This housing carries a truck's driven wheel and steers with it, under 12.5 kN of wheel load and 7.8 kN of braking force at the floor; 60 a year. Measured from the steering axis and the axle line, the 343 × 114 mm tyre is centred on both, on a wheel hollowed to 230 mm; the axle has a 72 mm seal, an 85 mm bearing cup seated at 40 mm, a 164 mm crown wheel, and its end bearing in a cover with a 176 mm spigot, on a face at 146 mm, with an O-ring and eight M8 screws on a 194 mm circle. An upright layshaft at 105 mm has a 62 mm bearing cup seated 96 mm above the axle and a spur wheel of 156 mm, its teeth 199.5 to 221.5 mm above the axle, which meets a 62 mm pinion on the steering axis; a flat upper case closes everything at 224.5 mm with six M10 screws and two 8 mm dowels, over one oil bath.

The bearings ask for a drum round the axle, a neck round the layshaft and a flat pan over the tyre, all oil-tight. I cast them as one piece in ductile iron, in sand, with one core; 60 a year carry the pattern. The mould parts on the upright plane through both shafts, with about 1.5° of draft.

The drum is cored to 170 mm, so the 164 mm crown wheel enters from its end. The pan leaves 3 mm round the spur wheel and 5 mm round the pinion; its floor, 18 mm thick at the parting, passes 5 mm above the tyre. The neck is an oval of 78 × 112 mm with the long axis along the travel, where braking bends it, and keeps 8 mm beside the bearing seat.

The neck sets the thickness of the pan's floor. Braking bends it round the neck with 7.8 kN × 357 mm = 2.78 kN m, and the wheel load, 105 mm beside the neck's middle, with 12.5 kN × 105 mm = 1.31 kN m square to that; together √(2.78² + 1.31²) = 3.07 kN m. As a plate clamped between the neck and the pan's wall, 81 mm in radius and 16.5 mm thick there, it bears about 0.6 × 3,070,000 / (81 × 16.5²) = 84 MPa, and the common ductile iron EN-GJS-400-15 yields at 250 MPa. A floor 8 mm thinner would bear about 315 MPa and yield. The 18 mm leave 5 mm under the spur wheel's teeth. Under the pinion a well, 48 mm across and 8 mm deep, clears the screw in the pinion's end; the floor is 10 mm thick there, outside the 81 mm round the layshaft.

Faces, seats and threads are machined from three sides. A level hole in the pan, 212.5 mm above the axle, sets the oil for both gear stages: the oil stands at the hole's lower edge, 206.5 mm above the axle, 7 mm up the spur wheel's teeth. A hole 8 mm lower would keep it 1 mm under the teeth, which would run dry.

The model, in CadQuery:

```python
"""Gear case.

Origin on the floor under the wheel, z up along the steering axis; the axle lies along x, 171.5 mm above the origin.
"""

import math
import cadquery as cq

SIDES = (1, -1)
PITCH = {3: 0.5, 4: 0.7, 5: 0.8, 6: 1, 8: 1.25, 10: 1.5, 12: 1.75, 16: 2, 24: 1.5}
TIGHT = 0.02  # a bearing cup's bore is so much smaller than the cup
LEAD = 1  # lead-in chamfer
DRIVE_D = 343
AXLE_Z = DRIVE_D / 2
SPUR_M = 2
SPUR_PINION = 29
SPUR_WHEEL = 76
LAYSHAFT = SPUR_M * (SPUR_PINION + SPUR_WHEEL) / 2
NOSE, NOSE_D, DRUM_BACK, DRUM_FACE, DRUM_D, DRUM_BORE, DRUM_PCD = 20, 112, 72, 146, 212, 176, 194
AXLE_SEAT = 40
PAN_LOW = 348
PAN_FLOOR = 366
WELL_FLOOR, WELL_D = 358, 48  # under the motor pinion
PAN_TOP = 396
PAN_R = 81
PAN_NOSE_R = 36
LAY_SEAT = 268
CASE_PLAN = [(-60, -52, 25), (40, -102, 25), (176, -102, 20), (196, 0, 150), (176, 102, 20), (40, 102, 25), (-60, 52, 25), (-63, 0, 150)]
CASE_BOLTS = [(x, s * y) for x, y in ((-44, 36), (42, 84), (162, 86)) for s in SIDES]
CASE_DOWELS = [(12, s * 68) for s in SIDES]
DOWEL_D = 8
OIL_LEVEL = 384
LEVEL_FACE = -60
LEVEL_SPOT = 20

# outer diameters of the taper roller bearings
AXLE_BEARING = 85  # 30209, beside the wheel
PINION_BEARING = 62  # 32007 X, behind the bevel pinion
DRAFT = 0.025
SEAL_D = 72
NECK_CORE = 52
DRUM_FLOOR = DRUM_BACK + 12
NECK = (39, 56)
CAST_BLEND = 5
COVER_SPIGOT = 10
SHIM = 0.5
LAY_WAY, LAY_WAY_Z = PINION_BEARING + 1, LAY_SEAT + 16  # the lower cup drops freely as far as its seat
AXLE_CUP_SEAT, PINION_CUP_SEAT = AXLE_BEARING - TIGHT, PINION_BEARING - TIGHT  # N7


def drilled(d, depth, drill, drill_depth):
    """A blind hole, opened to d, that ends in the drill's point."""
    return (
        cq.Workplane("XZ")
        .polyline([
            (0, 0), (d / 2, 0), (d / 2, -depth), (drill / 2, -depth),
            (drill / 2, -drill_depth), (0, -drill_depth - 0.3 * drill),
        ])
        .close()
        .revolve(360, (0, 0, 0), (0, 1, 0))
        .val()
    )


def tapped(d, depth):
    """A blind thread, drilled three pitches deeper."""
    return drilled(d, depth, round(d - PITCH[d], 1), depth + 3 * PITCH[d])


def drafted_drum(d, near, far, rise):
    """A drum on the axle whose near end rises toward the parting."""
    outline = (
        cq.Workplane("XY")
        .polyline([(near + rise, d), (near - rise, 0), (near + rise, -d), (far, -d), (far, d)])
        .close()
        .extrude(2 * AXLE_Z)
    )
    return cq.Workplane("YZ", origin=(0, 0, AXLE_Z)).circle(d / 2).extrude(DRUM_D).intersect(outline)


def case_neck():
    """The oval neck, blended into the drum."""
    neck = (
        cq.Workplane("XY", origin=(LAYSHAFT, 0, LAY_SEAT - 10))
        .ellipse(*NECK)
        .extrude(PAN_FLOOR - LAY_SEAT + 10)
    )
    room = cq.Workplane("XY", origin=(DRUM_BACK + 3, 0, AXLE_Z)).box(
        DRUM_FACE - DRUM_BACK - 3, 2 * DRUM_D, PAN_FLOOR - AXLE_Z, centered=(False, True, False)
    )
    return (
        cq.Workplane("YZ", origin=(0, 0, AXLE_Z))
        .circle(DRUM_D / 2)
        .extrude(DRUM_D)
        .union(neck)
        .edges("%BSPLINE")
        .fillet(CAST_BLEND)
        .intersect(room)
        .union(neck)
    )


def case_body():
    """The outside of the gear case, parted at y = 0."""
    wide = DRUM_D / 2
    pan = (
        cq.Workplane("XY", origin=(0, 0, PAN_LOW))
        .polyline([(x, y) for x, y, _ in CASE_PLAN])
        .close()
        .extrude(PAN_TOP - PAN_LOW)
    )
    for x, y, radius in CASE_PLAN:
        corner = cq.selectors.NearestToPointSelector((x, y, (PAN_LOW + PAN_TOP) / 2))
        pan = pan.edges("|Z").edges(corner).fillet(radius)
    drafted = (
        cq.Workplane("YZ")
        .polyline([
            (0, PAN_LOW), (wide, PAN_LOW + wide * DRAFT), (wide, PAN_TOP),
            (-wide, PAN_TOP), (-wide, PAN_LOW + wide * DRAFT),
        ])
        .close()
        .extrude(DRUM_D, both=True)
    )
    body = (
        pan.intersect(drafted)
        .union(drafted_drum(NOSE_D, NOSE + 1.5, DRUM_FLOOR, 1.5))
        .union(drafted_drum(DRUM_D, DRUM_BACK + 3, DRUM_FACE, 3))
        .union(case_neck())
    )

    def on_nose(edge):
        p = edge.positionAt(0.5)
        return edge.geomType() == "ELLIPSE" and p.x > AXLE_SEAT and math.hypot(p.y, p.z - AXLE_Z) < NOSE_D / 2 + 1

    under_pan = body.faces("%EXTRUSION").edges().filter(lambda e: e.BoundingBox().zmin > PAN_LOW - 1)
    round_nose = body.edges().filter(on_nose)
    return body.newObject(under_pan.vals() + round_nose.vals()).fillet(CAST_BLEND)


def pan_room():
    """The cored room of the pan."""
    room = (
        cq.Workplane("XY", origin=(0, 0, PAN_FLOOR))
        .circle(PAN_NOSE_R)
        .extrude(PAN_TOP - PAN_FLOOR)
        .union(cq.Workplane("XY", origin=(LAYSHAFT, 0, PAN_FLOOR)).circle(PAN_R).extrude(PAN_TOP - PAN_FLOOR))
        .edges("|Z")
        .edges(">Y or <Y")
        .fillet(12)
        .edges("<Z")
        .fillet(3)
    )
    # clears the screw in the pinion's end
    well = (
        cq.Workplane("XY", origin=(0, 0, WELL_FLOOR))
        .circle(WELL_D / 2)
        .extrude(PAN_FLOOR - WELL_FLOOR)
        .faces("<Z")
        .chamfer(3)
    )
    return room.union(well)


# seal, bearing seat, drum and cover spigot, with a chamfer that leads the O-ring in
core_r = DRUM_BORE / 2 - 3
spigot_x = DRUM_FACE - COVER_SPIGOT - 2
axle_room = (
    cq.Workplane("XY", origin=(0, 0, AXLE_Z))
    .polyline([
        (NOSE, 0), (NOSE, SEAL_D / 2),
        (AXLE_SEAT, SEAL_D / 2), (AXLE_SEAT, AXLE_CUP_SEAT / 2),
        (DRUM_FLOOR, AXLE_CUP_SEAT / 2), (DRUM_FLOOR, core_r - 4), (DRUM_FLOOR + 4, core_r),
        (spigot_x, core_r), (spigot_x, DRUM_BORE / 2),
        (DRUM_FACE - LEAD, DRUM_BORE / 2), (DRUM_FACE, DRUM_BORE / 2 + LEAD), (DRUM_FACE, 0),
    ])
    .close()
    .revolve(360, (0, 0, 0), (1, 0, 0))
)

# neck core, pinion bearing seat and the way down to it
lay_room = (
    cq.Workplane("XZ", origin=(LAYSHAFT, 0, 0))
    .polyline([
        (0, AXLE_Z + 60), (NECK_CORE / 2, AXLE_Z + 60),
        (NECK_CORE / 2, LAY_SEAT - SHIM), (PINION_CUP_SEAT / 2, LAY_SEAT - SHIM),
        (PINION_CUP_SEAT / 2, LAY_WAY_Z), (LAY_WAY / 2, LAY_WAY_Z),
        (LAY_WAY / 2, PAN_TOP), (0, PAN_TOP),
    ])
    .close()
    .revolve(360, (0, 0, 0), (0, 1, 0))
)

part = case_body().cut(pan_room()).cut(axle_room).cut(lay_room)

# level plug: both stages and all bearings share one oil bath
level = cq.Workplane("YZ", origin=(LEVEL_FACE, 0, OIL_LEVEL))
part = part.cut(level.circle(LEVEL_SPOT / 2).extrude(-5)).cut(level.circle(12 / 2).extrude(-LEVEL_FACE))

cover_thread = tapped(8, 17)
case_thread = tapped(10, 19)
dowel_hole = drilled(DOWEL_D, 12, DOWEL_D - 0.2, 14)
drum_face = cq.Workplane("YZ", origin=(DRUM_FACE, 0, AXLE_Z))
pan_top = cq.Workplane("XY", origin=(0, 0, PAN_TOP))
part = (
    part.cut(drum_face.polarArray(DRUM_PCD / 2, 22.5, 360, 8).eachpoint(lambda loc: cover_thread.moved(loc), True))
    .cut(pan_top.pushPoints(CASE_BOLTS).eachpoint(lambda loc: case_thread.moved(loc), True))
    .cut(pan_top.pushPoints(CASE_DOWELS).eachpoint(lambda loc: dowel_hole.moved(loc), True))
)

result = part
```
